A junction box on a seabed sled joins the umbilical to the machine's own cables, 80 m down. Design its four-sided body. A back plate and a front flange are welded to its open ends.

Inside, on the back, sits a terminal block 185 mm wide, 60 mm high and 80 mm deep. Its sockets lie 20 and 74 mm either side of the centre and 60 mm out from the back, facing up and down. Cable glands stand opposite them:
- top: M36 at both 74 mm places, M20 at both 20 mm places;
- bottom: the same, but M16 in place of the M20 on the right, seen from the front.

Threads are 1.5 mm pitch and 12 mm long; the M36 seals are 46 mm across. Stiff 26 mm cables need some 100 mm to spread their cores. The surrounding cage is 457 mm high inside and 312 mm wide. One a year.

Glands screwed straight into the wall save eight welded sockets, so the wall must hold their 12 mm threads: 12.7 mm does, and with the seal under the gland about seven turns hold. Rectangular hollow section in 316 has that wall and four closed corners, so one length is sawn off and only the threads and the seats round them are milled. The seal seats stay bare.

Height is 304.8 mm. From the block to the inside of the wall this leaves 110 mm for the cores. Width is 254 mm: the flat part ends 101.6 mm from the centre, and an M36 seal reaches 97 mm and its faced seat 98 mm, so every seat stays clear of the corners.

As rolled, the wall is not flat enough for the seals: the sides of a hollow section may bow by some 0.8% of their width, here 2 mm, which tilts an M36 seat by 0.8 mm across its seal, and the box could leak. So each seat is spot-faced square to its thread, 2 mm wider than its seal and 1 mm deep, measured where the wall stands highest under it, which makes it flat all over; the 11.7 mm of wall left still take the 10 to 10.5 mm of thread that reach into it.

It is 120 mm deep, which leaves 40 mm in front of the block, and the glands sit at half depth. At 8 bar the wall spans those 120 mm between back and flange: 0.75 × 0.8 × 120² / 12.7² = 54 MPa, or 63 MPa where a seat is faced 1 mm deep, before the holes are counted.

The model, in CadQuery:

```python
"""Box tube."""

import cadquery as cq

T13 = 12.7
BOX_SIZE = (254, 304.8)
BOX_DEEP = 120
BOX_PORTS = (-74, 74, -20, 20)  # starboard pump, port pump, power pack, pod
BOX_GLANDS = {-1: (36, 36, 20, 16), 1: (36, 36, 20, 20)}  # out below, in above
SEAT_D, SEAT_DEEP = {16: 26, 20: 30, 36: 48}, 1  # spot faces by thread, 2 mm wider than the seals; depth from the wall's highest place under each


def box_tube(w, h, wall, length):
    outer = cq.Workplane("XY").rect(w, h).extrude(length).edges("|Z").fillet(2 * wall)
    inner = (
        cq.Workplane("XY")
        .rect(w - 2 * wall, h - 2 * wall)
        .extrude(length)
        .edges("|Z")
        .fillet(wall)
    )
    return outer.cut(inner)


def box_port(end, k):
    """On the outside of the box's bottom (-1) or top (1)."""
    return cq.Plane(
        origin=(BOX_PORTS[k], end * BOX_SIZE[1] / 2, BOX_DEEP / 2),
        xDir=(0, 0, 1),
        normal=(0, end, 0),
    )


tube = box_tube(*BOX_SIZE, T13, BOX_DEEP)
for end, threads in BOX_GLANDS.items():
    for k, thread in enumerate(threads):
        tube = tube.copyWorkplane(cq.Workplane(box_port(end, k))).cboreHole(
            thread, SEAT_D[thread], SEAT_DEEP, depth=1.5 * T13
        )

result = tube
```
